A person walking with our pallet truck steers it by a tiller. Design the handle at its head, for either hand, gloved.

Work in the plane of the head, with x across and y outwards along it from a point in the middle of the tiller's arm, 17 short of the arm's end. The arm's sides are at x = ±35, y = 0. A flat centre plate, 72 wide, runs out from the arm's end to about y = 187 and can support the handle. A plastic housing encloses the plate, from x = -68 to 68 and y = 32 to 272. It has cross holes for the handle at y = 200, up to 26 in diameter. Thumb levers stand outside the housing at x = ±60 to ±102, y = 234, and must be reachable without letting go.

Leave at least 90 beside the housing for a gloved hand. Someone may lean on one side with 500 N. Handles get dropped on and scraped. 150 trucks a year, one each.

A closed loop protects the hands and can be held on either side, so I bend one tube all the way round: S235, 25.4 x 1.6, a comfortable diameter in a glove. Its ends meet the arm's sides at x = ±35.

From the arm the tube runs outwards and forwards, turns back at the widest point, and crosses through the housing at y = 200, where it also rests on the centre plate's end. It is welded at both places and coated.

The loop is 423 wide over the tube. Beside the housing it leaves about 118 for the hand. The cross part runs 34 behind the thumb levers, so a hand near the corner reaches them.

If the weld at the arm alone held 500 N at the widest point, 164 out from the arm's side and 128 along y, the tube would bend there with 82 N m and twist with 64 N m. Over 670 mm³ the bending is 122 MPa, and over 1340 mm³ the twist is 48 MPa. Together they come to about 148 MPa, and S235 yields at 235.

All six bends have the same 51 mm radius, twice the tube's diameter, so one tool makes the whole loop without flattening it.

The part in CadQuery (millimetres):

```python
"""Grip."""

import cadquery as cq

ARM_W = 70
GRIP_D, GRIP_WALL, GRIP_R = 25.4, 1.6, 51
GRIP_CORNERS = [(ARM_W / 2, 0), (62, 0), (238, 132), (128, 200)]


def mirrored(half):
    """The corners of a symmetric outline, from those of its +u half."""
    return [*half, *((-c[0], *c[1:]) for c in reversed(half) if c[0])]


GRIP_PATH = [cq.Vector(*p) for p in mirrored(GRIP_CORNERS)]


def make_grip():
    path = cq.Wire.makePolygon(GRIP_PATH).fillet(GRIP_R)
    return (
        cq.Workplane("YZ", origin=GRIP_PATH[0])
        .circle(GRIP_D / 2)
        .circle(GRIP_D / 2 - GRIP_WALL)
        .sweep(path)
    )


result = make_grip()
```
